Hands must be kept off a belt drive on the right wall of a harvester, and this part is the band that closes the guard's edge between the wall and a flat outer face. From the drum shaft's axis (x rearward, z up), a 207 mm pulley turns at (0, 0) and a 243 mm one at (-280, -160); measured out from the wall, the outer face's inner side is at 127 mm, and a second belt at 53 mm leaves the small-end pulley toward (586, -275), in a guard of its own that starts beside this one. Threaded arms wait 48 mm from the wall at (-225, 45) and (-133, -260) for M6 screws. The wall ends at x = -246, and at about -200 from z = -115 down, so most of the larger pulley turns in front of it. Above z = 60 the drum cover's end stands up to 10 mm off the wall, and it lifts out behind the band. Expect vibration, dust and rain; 400 a year.

The band follows both pulleys closely, so the guard stays small, and keeps about 18 mm of clearance where it is nearest to them. Round the large pulley its corners have a 130 mm radius, and the tight ones near the drum have 12 mm.

It carries no load beyond its own shaking, so 1 mm DC01 is enough. The strip is cut flat by laser with its holes and notch, then rolled round and closed by one seam on the long upper run. It is 113 mm wide and starts 14 mm off the wall, a gap that fingers can still enter. The 207 mm pulley turns only about 35 mm from that gap, where ISO 13857 asks for 120 mm, and in front of the wall the guard's back is open to a whole hand. So the band alone doesn't keep hands off, and it can't simply be widened to the wall, for the drum cover lifts out behind it. Nor can it carry a back of its own, for it has to slide off over the pulleys. The right wall's designer is therefore asked for a fixed back plate of 2 mm steel, 16 mm off the wall, that lies inside the band with a gap of 2 mm and is cut out as closely round the arms, the drum's bearing and the belt tensioner's post. It is bolted on after both shafts and before the pulleys, on 16 mm spacers on the wall and, so that its front doesn't shake, a 51 mm one on the cheek that holds the larger pulley's bearing. Along the notch a lip 224 mm long folds back from the plate to 2 mm off the wall, or fingers would get behind it to the second belt; the lip ends at z = 50, below the drum cover. The larger pulley's 20 mm shaft is bare for 41 mm between the plate and its bearing, so the plate also carries a tube round it, 38 mm long with a 26 mm bore. With the plate on, no way in from behind to a belt, pulley or shaft is wider than 4 mm; without it the drive must not run. The band is drawn to suit: its inner edge lies 2 mm nearer the wall than the plate, so it closes round the plate's edge as it slides on.

The second belt has to get out, so the inner edge has a notch 212 mm long and 56 mm deep on the side that faces its far pulley. Two 6.6 mm holes take the screws from outside, and the guard comes off sideways once they and the belt drive outside it are off. The outer face is welded on afterwards.

The model, in CadQuery:

```python
"""Feeder guard rim. x and z start at the drum shaft's axis; y runs outward from the machine's middle, and the wall's outer side lies at y = 500."""

import cadquery as cq

CLEAR = {5: 5.5, 6: 6.6, 8: 9, 10: 11, 12: 13.5, 14: 15.5}  # ISO 273 clearance holes
WALL_Y = 497
WALL_T = 3
GUARD_T = 1
FEEDER_GUARD = [(-6, 140, 120), (-420, -40, 130), (-420, -300, 130), (-215, -300, 60), (57.5, -165, 12), (163.5, 61.5, 12)]  # x, z and corner radius, round the pulleys at both ends
FEEDER_GUARD_Y, FEEDER_GUARD_SCREWS = (514, 628), [(0, 0.53), (3, 0.3)]  # the inner edge closes round the wall's back plate, which lies from 516 to 518


def on_rim(outline, edge, share, y):
    """The place of a screw on the rim of a guard, pointing outward."""
    a, b = outline[edge], outline[(edge + 1) % len(outline)]
    dx, dz = b[0] - a[0], b[1] - a[1]
    return cq.Plane(origin=(a[0] + dx * share, y, a[1] + dz * share), xDir=(dx, 0, dz), normal=(dz, 0, -dx))


def guard_rim(outline, y0, y1, screws, *notches, seam=0.5):
    """A strip rolled round the outline, with its seam on the first edge."""
    middle = (y0 + y1) / 2
    rim = cq.Workplane("XZ", origin=(0, y0, 0)).polyline([p[:2] for p in outline]).close().extrude(y0 - y1)
    for x, z, r in outline:
        rim = rim.edges("|Y").edges(cq.selectors.NearestToPointSelector((x, middle, z))).fillet(r)
    rim = rim.faces("|Y").shell(-GUARD_T)
    rim = rim.cut(cq.Workplane(on_rim(outline, 0, seam, middle)).box(0.6, y1 - y0 + 2, 4))
    for place in screws:
        rim = rim.cut(cq.Workplane(place).circle(CLEAR[6] / 2).extrude(4, both=True))
    for place, length, depth in notches:
        notch = cq.Sketch().rect(length, 2 * depth).vertices().fillet(4).reset()
        rim = rim.cut(cq.Workplane(place).placeSketch(notch).extrude(4, both=True))  # a belt passes here
    return rim


def feeder_guard_screws():
    return [on_rim(FEEDER_GUARD, edge, share, WALL_Y + WALL_T + 48) for edge, share in FEEDER_GUARD_SCREWS]


result = guard_rim(FEEDER_GUARD, FEEDER_GUARD_Y[0], FEEDER_GUARD_Y[1] - GUARD_T, feeder_guard_screws(), (on_rim(FEEDER_GUARD, 4, 0.5, FEEDER_GUARD_Y[0]), 212, 56), seam=0.66)
```
